We need the piece that carries the electronics in a sealed pipe crawler and ties the front ends of its two gear plates together. Datum: hull floor, centreline, and the line of the floor screws; y runs rearward.

- Gear plates: inner faces at x ±33.5, each with M4 screws at y 0, heights 8 and 42.
- Floor: M5 screws from below at x ±17, each with an O-ring 8.5 across and 1.5 thick, and a 4 mm locating pin at x 0.
- Converter, 58 × 61 mm, M3 on 48 × 51, sheds 35 W into its base. The controller board, M3 on 56 × 82, stands above it. Both are centred at y 52.
- Two motor drivers, 19 × 38 mm, 30 tall, each with two M3 screws 30 apart.

The motors begin at y 104, the hull's front wall is at y -56, and headroom is 56. The front wheels' axles, 14 mm thick, reach in to x ±23 at y -31, height 25. 240 a year.

The piece has to hold two plates at a fixed distance and lead 35 W into the floor. One solid piece of 6061 does both without a joint in the heat's way, so I mill it from a block.

The tray is 8 mm thick and lies flat on the floor, with the converter directly on it. It ends at y 100, 4 mm short of the motors. Its M3 holes go right through, which is simple to tap.

At the front an upstand 10 mm thick and 47 mm high spans the full 67 mm between the plates. The tapped holes for the plates' M4 screws go 11 mm into its ends. The drivers stand on its front face, side by side at x ±10.5 with 2 mm between them, and leave the tray free.

The tapped holes for the floor screws enter the upstand from below, 10 mm deep. Each has a recess 8.7 mm across and 1.15 mm deep, which squeezes the O-ring by 23%. That leaves only 0.65 mm of metal in front of it, so the recess must be placed well.

The part in CadQuery (millimetres):

```python
"""Board tray. The hull's floor is at z 75, and the line of the floor screws at y -134."""

import cadquery as cq

GROOVE_H = 1.15
WHEEL_R = 100
FLOOR_Z = 75
PLATE_X = 33.5
MOTOR_X = 17
UPSTAND_Y = (-139, -129)
TRAY_END = -34
TRAY_Z = 83
UPSTAND_Z = 122
PLATE_SCREW_Z = 17
BOARD_Y = -82
BOARD_HOLES = (56, 82)
CONVERTER_HOLES = (48, 51)
DRIVER_X = 10.5
DRIVER_HOLES = 30


def bulkhead_holes(body, span):
    """For the gear plates' screws, the floor's screws and the dowel."""
    middle = sum(span) / 2
    for side, x in ((">X", PLATE_X), ("<X", -PLATE_X)):
        body = (
            body.faces(side)
            .workplane(origin=(x, middle, WHEEL_R))
            .pushPoints([(0, PLATE_SCREW_Z), (0, -PLATE_SCREW_Z)])
            .hole(4, 11)
        )
    # An O-ring round each screw keeps the water out; grease holds it in its recess while the unit is lowered.
    return (
        body.faces("<Z")
        .workplane(origin=(0, middle, FLOOR_Z))
        .pushPoints([(MOTOR_X, 0), (-MOTOR_X, 0)])
        .cboreHole(5, 8.7, GROOVE_H, 10)
        .pushPoints([(0, 0)])
        .hole(3.98, 6)
    )


def make_board_tray():
    upstand = cq.Workplane("XY", origin=(0, UPSTAND_Y[0], FLOOR_Z)).box(
        2 * PLATE_X, UPSTAND_Y[1] - UPSTAND_Y[0], UPSTAND_Z - FLOOR_Z, centered=(True, False, False)
    )
    tray = (
        cq.Workplane("XY", origin=(0, UPSTAND_Y[1], FLOOR_Z))
        .box(2 * PLATE_X, TRAY_END - UPSTAND_Y[1], TRAY_Z - FLOOR_Z, centered=(True, False, False))
        .faces(">Z")
        .workplane(origin=(0, BOARD_Y, TRAY_Z))
        .rarray(*BOARD_HOLES, 2, 2)
        .hole(3)
        .rarray(*CONVERTER_HOLES, 2, 2)
        .hole(3)
        .union(upstand)
    )
    tray = (
        tray.faces("<Y")
        .workplane(origin=(0, UPSTAND_Y[0], WHEEL_R))
        .rarray(2 * DRIVER_X, DRIVER_HOLES, 2, 2)
        .hole(3, UPSTAND_Y[1] - UPSTAND_Y[0])
    )
    return bulkhead_holes(tray, UPSTAND_Y)


result = make_board_tray()
```
